Behind the ram of a terminal crimping applicator, a roller drives the strip feed. Design the arm that carries it. Dimensions in mm, back from the arm's seat on the ram and down from the press face:
- Ram: the seat is the floor of a slot 10.08 wide and 2 deep, with an M5 thread 12.3 down.
- Roller axle: M8 thread, 44.5 back, 33.3 down, roller on the left.
- Housing: an opening 12 wide, from 2 to 14 back. With the press at the bottom its floor is 25.4 down, and the arm must land there if the ram sinks 0.6 further.
- Feed lever: swings 6 left of the seat's centreline.

The press may touch only the ram. The roller is pulled rearward with about 200 N: 53 N of spring at 46 mm and 15 N of strip drag at 116 mm, over 20.5 mm. Stroke 30, 120 a minute. 600 a year, without dedicated tools.

The arm has to reach over the housing's rear wall, drop to the roller's height and double as the ram's lower stop. One profile milled from C45 flat bar does all three; it is blackened.

It is 10 mm thick. That fills the ram's slot with 0.04 mm a side, so the arm cannot turn on its one screw, and it leaves 1 mm to the lever. The underside lies 24.8 mm below the press face, which gives the 0.6 mm of overrun. The top stays 0.5 mm below the press face.

Behind the housing the arm drops to a boss 16 mm high round the M8 thread. The M5 screw runs 38 mm through the arm, so its head is reached from the rear. The roller's pull tips the arm about its upper edge and loads the screw with 200 × 32.8/11.8 = 560 N, which an M5 holds easily.

The part in OpenSCAD (millimetres):

```openscad
// Roller arm, with the press at the bottom. x runs right, y rearward and z up from the press bed.
// The seat on the ram lies at y = 37, its centreline at x = 3, and the press face at z = 135.8.

$fn = 96;

SHUT = 135.8;
CLOSE = 5.3;
WAY_Y = 39;
ARM_X = [-2, 8];
ARM_Y = [WAY_Y - 2, 75];
ARM_Z = 111;
ARM_SCREW_Z = 123.5;
ROLLER_Y = 81.5;
ROLLER_Z = 102.5;
eps = 0.01;

y0 = ARM_Y[0];
y1 = ARM_Y[1];
boss = 8;
top = SHUT - 0.5;  // the press bears on the ram alone

// The points of an arc of radius r that rounds corner b between a and c.
function rounded(a, b, c, r) =
    let (u = (a - b) / norm(a - b),
         w = (c - b) / norm(c - b),
         half = acos(u * w) / 2,
         centre = b + (u + w) / norm(u + w) * r / sin(half),
         start = b + u * r / tan(half) - centre,
         from = atan2(start[1], start[0]),
         sweep = -sign(cross(u, w)) * (180 - 2 * half),
         steps = ceil($fn * abs(sweep) / 360))
    [for (i = [0 : steps])
        centre + r * [cos(from + sweep * i / steps), sin(from + sweep * i / steps)]];

function xy(c) = [c[0], c[1]];

// A polygon; a third number rounds that corner.
module outline(corners) {
    n = len(corners);
    polygon([
        for (i = [0 : n - 1])
            let (c = corners[i])
            each len(c) == 3
                ? rounded(xy(corners[(i + n - 1) % n]), xy(c), xy(corners[(i + 1) % n]), c[2])
                : [c]
    ]);
}

difference() {
    translate([ARM_X[0], 0, 0])
        rotate([90, 0, 90])
            linear_extrude(ARM_X[1] - ARM_X[0])
                difference() {
                    outline([
                        [y0, ARM_Z],
                        [ROLLER_Y - 2 * boss, ARM_Z, 6],
                        [ROLLER_Y - boss, ROLLER_Z - boss, 7],
                        [ROLLER_Y + boss, ROLLER_Z - boss, 7],
                        [ROLLER_Y + boss, ROLLER_Z + boss, 7],
                        [y1, ROLLER_Z + boss, 3.2],
                        [y1, top, 7],
                        [y0, top]
                    ]);
                    translate([ROLLER_Y, ROLLER_Z])
                        circle(d = 8);
                }

    translate([(ARM_X[0] + ARM_X[1]) / 2, y0 - eps, ARM_SCREW_Z])
        rotate([-90, 0, 0])
            cylinder(d = CLOSE, h = y1 - y0 + 2 * eps);
}
```
